If a robot's control fails, its elbow must run onto something softer than iron at each end of its travel. A lug on the lower arm offers a flat face 40 mm wide and 60 mm long, centred 192 mm from the elbow axis, with one M6 thread in its middle; an iron block on the moving arm comes square against that face and should first touch when it is 20 mm away. The drive can push with 6 kN m steadily and 14.5 kN m at its peak, the damper must be replaceable with a hand key, and 40 a year are needed.

On a 192 mm lever, 6 kN m is 31 kN and 14.5 kN m is 75 kN. I use nearly the whole face: a block of 95 Shore A polyurethane, 38 x 60 mm and 20 mm thick, milled from plate. After the screw hole that leaves about 2,130 mm², so 15 MPa steadily and 35 MPa at the peak. The second figure squashes it hard and has to be tested.

A screw tightened on polyurethane works loose as the material creeps. So the hole is 8.5 mm wide through the bottom 5 mm, for a steel sleeve that takes the clamping force, and 13 mm above that, for a washer and the screw head. The head ends more than 7 mm below the face, which is how far the block can sink in before it meets steel. The corners are rounded by 4 mm.

CAD program (CadQuery, mm):

```python
"""Elbow damper."""

import cadquery as cq

WASHER = {5: (5.3, 10, 1), 6: (6.4, 12, 1.6), 10: (10.5, 20, 2), 24: (25, 44, 4)}  # ISO 7089
LIMITER = {5: (7, 5), 6: (8.5, 5), 8: (11, 7)}  # split steel sleeves, through which screws clamp plastics: hole, length

# A stop lug on the lower arm's inner face, with a damper on its front and on its back: x, y, z
STOP_LUGS = dict(shoulder=((68, 108), (-140, -92), (175, 240)), elbow=((-18, 18), (-195, -155), (913, 973)))
DAMPER_T = 20

_, wide, long = ((high - low) / 2 for low, high in STOP_LUGS["elbow"])

result = (
    cq.Workplane("XY")
    .box(2 * (wide - 1), 2 * long, DAMPER_T, centered=(True, True, False))
    .edges("|Z")
    .fillet(4)
    .faces(">Z")
    .workplane(origin=(0, 0, DAMPER_T))
    .cboreHole(LIMITER[6][0], WASHER[6][1] + 1, DAMPER_T - LIMITER[6][1])
)
```
